In the lift drive of a drilling machine, this gear takes the motor's motion to a countershaft. The motor's pinion has 20 teeth of module 2 at 20°, is 22 mm wide and case-hardened, and turns at 1400 rpm, 62 mm from the countershaft's axis. The countershaft is 22 mm in diameter there, with a shoulder and a circlip 22 mm apart, level with the pinion's two ends. Midway lies a key 6 mm wide and 18 mm long that stands 2.5 mm out of the shaft. Normal torque on the countershaft is 13 N m, rising to 21 N m when a safety clutch slips. The gears dip in oil, and yearly need is 120.

The centres fix the teeth: 62 mm at module 2 makes 62 teeth in all, so this gear has 42 and turns at 667 rpm.

I make the toothed rim 20 mm wide, 1 mm short of the pinion at each end, so the full face stays in mesh despite small errors in height. A 34 mm hub stands 1 mm proud on both sides and fills the 22 mm between shoulder and circlip. Only the hub touches them.

At 21 N m the teeth carry 21/0.042 = 500 N, about 32 MPa at the root. Strength alone would allow a softer steel, but the pinion is hard and runs fast, so I hob 20MnCr5 and case-harden it against wear. The bore is ground afterwards to run true. The key sees 1900 N on its 12 mm of straight flank, about 63 MPa, and the keyway is broached 2.8 mm deep to clear its top.

The model, in CadQuery:

```python
"""Lift counter gear."""

import math
import cadquery as cq


def toward(start, length, angle):
    """The point that lies so far from start, at that angle."""
    return (start[0] + length * math.cos(math.radians(angle)), start[1] + length * math.sin(math.radians(angle)))


def heading(start, end):
    return math.degrees(math.atan2(end[1] - start[1], end[0] - start[0]))


def centres(module, teeth):
    return module * sum(teeth) / 2


def meshed(driver, driven, teeth, turn=0):
    """How far the driven gear is turned, so that a gap faces the driver's tooth."""
    line = heading(driver, driven)
    return (line + 180 - ((turn - line) * teeth[0] + 180) / teeth[1]) % (360 / teeth[1])


BACKLASH = 0.08  # times the module
KEYS = {22: (6, 6, 3.5)}  # DIN 6885: width, height, depth in the shaft
LIFT_SCREW = (250, 115)
LIFT_FIRST, LIFT_SECOND = (2, (20, 42)), (2.5, (16, 54))  # module and teeth
LIFT_COUNTER = toward(LIFT_SCREW, centres(*LIFT_SECOND), 115)
LIFT_MOTOR = toward(LIFT_COUNTER, centres(*LIFT_FIRST), 175)
COUNTER_TURN = meshed(LIFT_SCREW, LIFT_COUNTER, LIFT_SECOND[1][::-1])
COUNTER_GEAR_TURN = meshed(LIFT_MOTOR, LIFT_COUNTER, LIFT_FIRST[1])


def teeth_of(module, teeth):
    """The section of a 20 degree involute gear, with a tooth on +x."""
    pitch, pressure = module * teeth / 2, math.radians(20)
    base, tip, root = pitch * math.cos(pressure), pitch + module, pitch - module * 1.25
    thick = module * (math.pi / 2 - BACKLASH)
    start = max(base, root)
    radii = (start, start + 0.4 * (tip - start), tip)
    half = []
    for r in radii:
        a = math.acos(base / r)
        half.append(math.degrees(thick / (2 * pitch) + math.tan(pressure) - pressure - math.tan(a) + a))

    def spot(r, angle):
        return toward((0, 0), r, angle)

    section = cq.Workplane("XY").moveTo(*spot(start, -half[0]))
    for k in range(teeth):
        middle = 360 * k / teeth
        if k > 0:
            section = section.lineTo(*spot(start, middle - half[0]))
        section = (
            section
            .threePointArc(spot(radii[1], middle - half[1]), spot(tip, middle - half[2]))
            .threePointArc(spot(tip, middle), spot(tip, middle + half[2]))
            .threePointArc(spot(radii[1], middle + half[1]), spot(start, middle + half[0]))
        )
    return section.close()


def make_gear(module, teeth, width, seat, turn=0):
    """A spur gear from z = 0, with a hub 1 proud of each face. Placed at that turn, its bore lines up with the shaft."""
    key_width, high, deep = KEYS[seat]
    hub = cq.Workplane("XY", origin=(0, 0, -1)).circle((seat + 12) / 2).extrude(width + 2)
    bore = cq.Workplane("XY", origin=(0, 0, -1)).circle(seat / 2).extrude(width + 2)
    keyway = (
        cq.Workplane("XY", origin=(0, 0, -1))
        .box(seat / 2 + high - deep + 0.3, key_width, width + 2, centered=(False, True, False))
        .rotate((0, 0, 0), (0, 0, 1), -turn)
    )
    return teeth_of(module, teeth).extrude(width).union(hub).cut(bore).cut(keyway)


result = make_gear(LIFT_FIRST[0], LIFT_FIRST[1][1], 20, 22, COUNTER_GEAR_TURN - COUNTER_TURN)
```
